- Joins an oven door's handle to the latch cam behind the door. Positions are measured from the door's outer face.
- Two plastic bushes with 12 mm bores lie from 1 mm in front to 6 mm behind, and from 22 to 29 mm behind. The front one has a 20 mm flange to take thrust.
- The steel cam is 4 mm thick. Its front face must sit 30.4 mm behind, where it loads a spring washer against the rear bush. It goes on from behind once the spindle is in, and its hole can be made to suit.
- A plastic handle starts 2.5 mm in front. Its neck is about 21 mm square there, and solid plastic reaches 40 mm in front.
- The cabinet is 60 mm behind.
- Loads: 50 N by hand, 116 mm from the axis, and a backward pull of 92 N from the cam.
- Alcohol wipes; 1,000 a year.

Torque goes in at one end and out at the other, and the cam must go on last. So the part is turned from C45 bar, thick at the front and stepped down toward the back.

The front end, 14 mm across, is knurled, and the handle is moulded over it. An 18 mm collar rests on the front bush's flange and takes the cam's pull.

The journal is 11.94 mm for the 12 mm bushes. It ends 30.4 mm behind the door's face in a shoulder, which sets the spring washer's height. There an 8 mm square drives the cam. The hand's torque is 50 × 116 = 5,800 N·mm, and in the square that gives 5,800 / (0.208 × 8³) = 54 MPa, which C45 carries easily. The square is 3.5 mm long, shorter than the cam is thick, so the nut on the M6 tail clamps the cam and not the spindle.

Nickel plating protects it from rust.

The model, in CadQuery:

```python
"""Spindle. The thick end is knurled, and the handle is moulded over it."""

import cadquery as cq

NECK_GAP = 2.5
SPINDLE_D, COLLAR_D, SHANK_D, SHANK_L, SQUARE, TAIL_L = 12, 18, 14, 25, 8, 11
CAM_T = 4
CAM_Z = -30.4

DRIVE_Z = CAM_Z - CAM_T + 0.5
SPINDLE = [(2.3, DRIVE_Z - TAIL_L), (3, DRIVE_Z - TAIL_L + 0.7), (3, DRIVE_Z), (SPINDLE_D / 2 - 0.03, DRIVE_Z),
           (SPINDLE_D / 2 - 0.03, 1), (COLLAR_D / 2, 1), (COLLAR_D / 2, NECK_GAP),
           (SHANK_D / 2, NECK_GAP), (SHANK_D / 2, SHANK_L), (SHANK_D / 2 - 1, SHANK_L + 1)]

spindle = (
    cq.Workplane("XZ")
    .polyline([(0, SPINDLE[0][1]), *SPINDLE, (0, SPINDLE[-1][1])])
    .close()
    .revolve(360, (0, 0, 0), (0, 1, 0))
)

# square that drives the cam
around_square = (
    cq.Workplane("XY", origin=(0, 0, CAM_Z))
    .circle(SPINDLE_D)
    .rect(SQUARE, SQUARE)
    .extrude(-CAM_T)
)

result = spindle.cut(around_square)
```
